Two side cheeks of a camera cage on a drone's nose must be held exactly 34 mm apart, so that they squeeze foam pads against the camera between them. Each spacer is fixed from both sides by an M3 × 12 screw through a 6 mm thick cheek with 3.2 mm holes. The camera tilts between the cheeks and sweeps 21 mm round its pivot; the nearer spacer's axis is 31 mm from that pivot. The cage takes the first blow in a nose-down crash. Two spacers per aircraft make 800 a year.

A plain round bar does this job: 6 mm 6061-T6, turned to 34 mm and tapped M3 at both ends. Its radius of 3 mm uses little of the 10 mm that the camera leaves free, and 1.5 mm of wall remains round the thread.

The screws enter by 12 − 6 = 6 mm, twice their diameter. The threads are 9 mm deep, so a screw always clamps the cheek before it reaches the bottom. The two drilled holes end over 11 mm apart, and the middle of the bar stays solid. The ends are chamfered by 0.3 mm, which keeps burrs from holding the cheeks off the faces that set the distance.

The model, in build123d:

```python
"""Cross bar."""

from build123d import *

M3_TAP_DRILL = 2.5
TAP_RUNOUT = 1.5
STANDOFF_D, STANDOFF_THREAD = 6, 9
CHEEK_X = 17
ABOVE = (Align.CENTER, Align.CENTER, Align.MIN)


def turned(profile):
    """A body of revolution about Z, from (radius, height) points."""
    with BuildPart(mode=Mode.PRIVATE) as body:
        with BuildSketch(Plane.XZ):
            Polygon(*profile, align=None)
        revolve(axis=Axis.Z)
    return body.part


def blind_m3(depth):
    """A tapped blind hole that runs down from Z = 0, with the core hole's run-out and point."""
    core, floor = M3_TAP_DRILL / 2, -depth - TAP_RUNOUT
    return turned([(0, 0), (1.5, 0), (1.5, -depth), (core, -depth), (core, floor), (0, floor - 0.6 * core)])


length = 2 * CHEEK_X

with BuildPart() as part:
    Cylinder(STANDOFF_D / 2, length, align=ABOVE)
    chamfer(part.edges().filter_by(GeomType.CIRCLE), 0.3)
    with Locations((0, 0, length), Location((0, 0, 0), (180, 0, 0))):
        add(blind_m3(STANDOFF_THREAD), mode=Mode.SUBTRACT)

result = part.part
```
